We need the removable cover over the electronics hatch of a coastal drone, 50 a year. Datum: the hatch centre, on the plane of six solid stops in the nylon hull. The stops have M3 threads at x 0, y ±113 and at x ±81, y ±45 mm, and may stand 0.3 mm off.

The hatch is 145 x 209 mm with 15 mm corners. A 3.5 mm wide foam gasket runs just outside it, in a 2 mm gap under your part. It pushes back with about 0.04 N/mm² and must be held down between the stops too.

The hull is about 195 mm wide here. It carries on at y ±120, where its crown is about 22 mm above the datum. Battery cradles stand 105 mm to each side. A satellite receiver, 44 mm across at y -62, reaches 25 mm above the datum and must see the sky through the cover. Expect salt air and driving rain.

The receiver has to work through the cover, which rules out metal. Fifty a year in a double-curved shape suits sintered PA12, painted against the weather.

The shell is 1.5 mm thick and follows the hull's lines, rising 46 mm at the middle. It stops 0.5 mm short of the hull at each end. A 1.5 mm flange turns in to the hatch edge and presses on the gasket. Such a thin flange would lift between six screws, so 20 upright gussets tie it to the shell.

Each screw passes through a solid 11 mm column, which bears on the hull's stop and not on the foam. The heads sit in 7 mm counterbores, 20 mm above the datum at the ends and 11 mm at the sides. The screw holes are 4.3 mm. That leaves an M3 screw 0.65 mm all round, as much as the 5.7 mm heads have in their counterbores. It takes up stops that stand 0.3 mm off, and the cover's own scatter as well. Sintered PA12 holds about 0.3%, or 0.34 mm at the end screws, which makes 0.64 mm in all. Holes of 3.8 mm would leave only 0.4 mm, and a screw could miss its thread by 0.24 mm.

The model, in CadQuery:

```python
"""Dome. Heights count from the underside of the drone's belly plate: the brief's datum, the plane of the stops, lies at z 130. x and y are the brief's."""

import cadquery as cq
from math import cos, hypot, pi, sin

BODY_ROWS = [
    (-202, 65, 18, 98, 42, 2.1, 4),
    (-180, 80, 11, 120, 58, 2.1, 4),
    (-150, 94, 7, 140, 79, 2.2, 4),
    (-100, 101, 5, 160, 96, 2.1, 4.5),
    (-50, 104, 4, 172, 104, 2, 5),
    (0, 104, 4, 176, 106, 2, 5),
    (50, 104, 4, 172, 104, 2, 5),
    (100, 101, 5, 159, 96, 2.1, 4.5),
    (150, 92, 7, 137, 77, 2.2, 4),  # tail
    (180, 75, 11, 109, 55, 2.1, 4),
    (202, 55, 18, 84, 42, 2.1, 4),
]
SKIN = 1.5
SEAM = 0.5
DOME_Y = 120
DOME_Z = 130
HATCH = (145, 209, 15)  # opening under the dome
CORNER_GUSSETS = (-88, 88)
DOME_SIDE_GUSSETS, DOME_END_GUSSETS = (-68, -13, 13, 68, *CORNER_GUSSETS), (-58, -29, 29, 58)  # they hold the dome's flange down on the gasket between the screws
DOME_END_SCREWS, DOME_END_SEAT = [(0, -113), (0, 113)], 150
DOME_SIDE_SCREWS, DOME_SIDE_SEAT = [(x, y) for x in (-81, 81) for y in (-45, 45)], 141
DOME_HOLE = 4.3  # 0.65 all round an M3 screw; takes up the scatter of two sintered pieces, 0.64 at the end screws


def bosses(points, d, low, high):
    return cq.Workplane("XY", origin=(0, 0, low)).pushPoints(points).circle(d / 2).extrude(high - low)


def slab(width, depth, low, high):
    return cq.Workplane("XY", origin=(0, 0, low)).box(width, depth, high - low, centered=(True, True, False))


def body_section(y, half, bottom, top, widest, above, below):
    points = []
    for k in range(32):
        across, up = sin(k * pi / 16), -cos(k * pi / 16)
        height, power = (top - widest, above) if up > 0 else (widest - bottom, below)
        reach = (abs(across) ** power + abs(up) ** power) ** (-1 / power)
        points.append(cq.Vector(half * across * reach, y, widest + height * up * reach))
    return cq.Wire.assembleEdges([cq.Edge.makeSpline(points, periodic=True, parameters=list(range(33)))])


def body(inset=0):
    """The body's outer form, or the form that lies so far inside it."""
    sections, last = [], len(BODY_ROWS) - 1
    for k, (y, half, bottom, top, *rest) in enumerate(BODY_ROWS):
        before, after = BODY_ROWS[max(k - 1, 0)], BODY_ROWS[min(k + 1, last)]
        side, floor, roof = (inset * hypot(1, (after[i] - before[i]) / (after[0] - before[0])) for i in (1, 2, 3))
        sections.append(body_section(y + inset * ((k == 0) - (k == last)), half - side, bottom + floor, top - roof, *rest))
    return cq.Workplane(obj=cq.Solid.makeLoft(sections))


DOME_SCREWS = DOME_END_SCREWS + DOME_SIDE_SCREWS


def dome_room():
    room = (
        body(SKIN)
        .intersect(slab(300, 2 * (DOME_Y - SEAM - SKIN), DOME_Z + SKIN, 200))
        .cut(bosses(DOME_SCREWS, 11, DOME_Z, 200))
    )
    for plane, across, width, gussets in (("YZ", "YZ", HATCH[0], DOME_SIDE_GUSSETS), ("XZ", "XZ", HATCH[1], DOME_END_GUSSETS)):
        ribs = (
            cq.Workplane(plane)
            .workplane(offset=width / 2)
            .pushPoints([(along, DOME_Z) for along in gussets])
            .rect(SKIN, 100)
            .extrude(DOME_Y - width / 2)
        )
        room = room.cut(ribs).cut(ribs.mirror(across))
    return room


dome = (
    body()
    .intersect(slab(300, 2 * (DOME_Y - SEAM), DOME_Z, 200))
    .cut(dome_room())
    .cut(slab(*HATCH[:2], DOME_Z, DOME_Z + SKIN).edges("|Z").fillet(HATCH[2]))
)
for points, seat in ((DOME_END_SCREWS, DOME_END_SEAT), (DOME_SIDE_SCREWS, DOME_SIDE_SEAT)):
    dome = dome.cut(bosses(points, DOME_HOLE, DOME_Z, seat)).cut(bosses(points, 7, seat, 200))

result = dome
```
